A worm reducer has to hang on the end of a machine whose bearing plate is too small for the reducer's feet. This part joins the two.

Datum: the output shaft's axis, y sideways (to the right, seen from the reducer) and z up, in mm.
- Bearing plate: M10 threads at (±66, 0) and (0, ±66), 19 deep. Two hardened 10 mm dowels at (66, 26) and (−66, −26) stand 16 out of it. They are pressed into the housing behind it, and pass through its 19 mm in 10.2 mm holes.
- Reducer: four feet, 30 thick, with holes for M10 screws at (±70, 79) and (±70, −151). The screws go in from the reducer's side.
- The gap between bearing plate and feet is 21.
- A 38 mm shaft turns through the middle.
- The reducer weighs about 48 kg, with its middle 92 beyond the part. Its torque reaction reaches 410 N·m.
- Indoors, in coolant mist. Yearly need: 40.

The lower feet bolt on 151 mm below the shaft, so the part is a plate that reaches down to −167 mm, with its top at 99 mm. It fills the 21 mm gap. That thickness lets M10 heads sink 11 mm and still have 10 mm of steel under them, and it gives the feet's screws full threads.

The two patterns stay apart. Four counterbored screws hold the plate to the machine first, and their heads lie below the face where the feet sit. The reducer then bolts into four through threads.

The dowels take the torque if the joint slips. At 71 mm from the axis, 410 N·m puts 2.9 kN on each, or 37 MPa in shear. Bending is the harder test, as they cross the bearing plate with play: 2.9 kN at up to 27 mm from the housing is 78 N·m, or about 800 MPa. Hardened dowels yield at about 1500 MPa, so they hold, but soft pins would not. Mild steel S235 is ample for the plate. It is milled from a sawn block so that both faces are flat, with broken edges and paint. A 50 mm hole clears the shaft by 6 mm all round. The top edge has two small blind holes. The upper corners stay square. A cut of 14 by 27 mm at the left one would leave only 2.9 mm of steel beside the foot's M10 thread at (−70, 79), which is thin for a screw that carries the reducer. Nothing here needs such a cut, and the square corner gives 7.5 mm.

CAD program (build123d, mm):

```python
"""Adapter plate, drawn flat: x is the brief's y, and y is its z. z runs along the shaft, from 0 at the bearing plate to 21 at the reducer's feet."""

from math import cos, radians, sin
from build123d import *

PITCH = {4: 0.7, 5: 0.8, 6: 1, 8: 1.25, 10: 1.5, 12: 1.75, 16: 2}
CLEAR = {5: 5.5, 6: 6.6, 8: 9, 10: 11, 12: 13.5, 16: 17.5}
COUNTERBORE = {8: (14, 8.5), 10: (18, 11), 16: (26, 17)}
CORNER_BREAK = 0.5
HUMP_R = 82.5
SHAFT_D = 38
ADAPTER_SCREW = 66
ADAPTER_DOWEL = (66, 26)
ADAPTER_T = 21
ADAPTER_LOW = -167
ADAPTER_TOP = 99
LUGS = [(y, z) for y in (-70, 70) for z in (79, -151)]
DOWN = (Align.CENTER, Align.CENTER, Align.MAX)


def facing_rear(x, y, z):
    return Plane((x, y, z), x_dir=(-1, 0, 0), z_dir=(0, 1, 0))


def circle(d, count, start=0):
    """Points evenly spaced on a bolt circle."""
    return [(d / 2 * cos(a := radians(start + 360 * k / count)), d / 2 * sin(a)) for k in range(count)]


def on(plane, points):
    """The places of points on a plane."""
    return [plane.location * Pos(x, y) for x, y in points]


def drilled(places, d, depth, lead=0.0):
    with Locations(*places):
        Cylinder(d / 2, depth, align=DOWN, mode=Mode.SUBTRACT)
        if lead:
            Cone(d / 2, d / 2 + lead, lead, align=DOWN, mode=Mode.SUBTRACT)


def tapped(places, size, depth, blind=True):
    drilled(places, size, depth)
    if blind:
        drilled(places, size - PITCH[size], depth + 2 * PITCH[size])


def counterbored(places, size, through):
    drilled(places, CLEAR[size], through)
    drilled(places, *COUNTERBORE[size])


ADAPTER_DOWELS = [ADAPTER_DOWEL, (-ADAPTER_DOWEL[0], -ADAPTER_DOWEL[1])]
ADAPTER_SCREWS = circle(2 * ADAPTER_SCREW, 4)
SHAFT_WAY = SHAFT_D + 4
ADAPTER_WAY, EDGE_HOLE = SHAFT_WAY + 8, (4, 5)
EDGE_HOLES = [facing_rear(y, ADAPTER_TOP, 12) for y in (-15, 33)]
ADAPTER_OUTLINE = [(-HUMP_R, ADAPTER_LOW), (HUMP_R + 4, ADAPTER_LOW), (HUMP_R + 4, ADAPTER_TOP), (-HUMP_R, ADAPTER_TOP)]

top = Plane.XY.offset(ADAPTER_T)
with BuildPart() as part:
    with BuildSketch() as plan:
        Polygon(*ADAPTER_OUTLINE, align=None)
        fillet(plan.vertices(), CORNER_BREAK)
        Circle(ADAPTER_WAY / 2, mode=Mode.SUBTRACT)
    extrude(amount=ADAPTER_T)
    counterbored(on(top, ADAPTER_SCREWS), 10, ADAPTER_T)
    tapped(on(top, LUGS), 10, ADAPTER_T, blind=False)
    drilled(on(top, ADAPTER_DOWELS), 10, ADAPTER_T)
    drilled(EDGE_HOLES, *EDGE_HOLE)

result = part.part
```
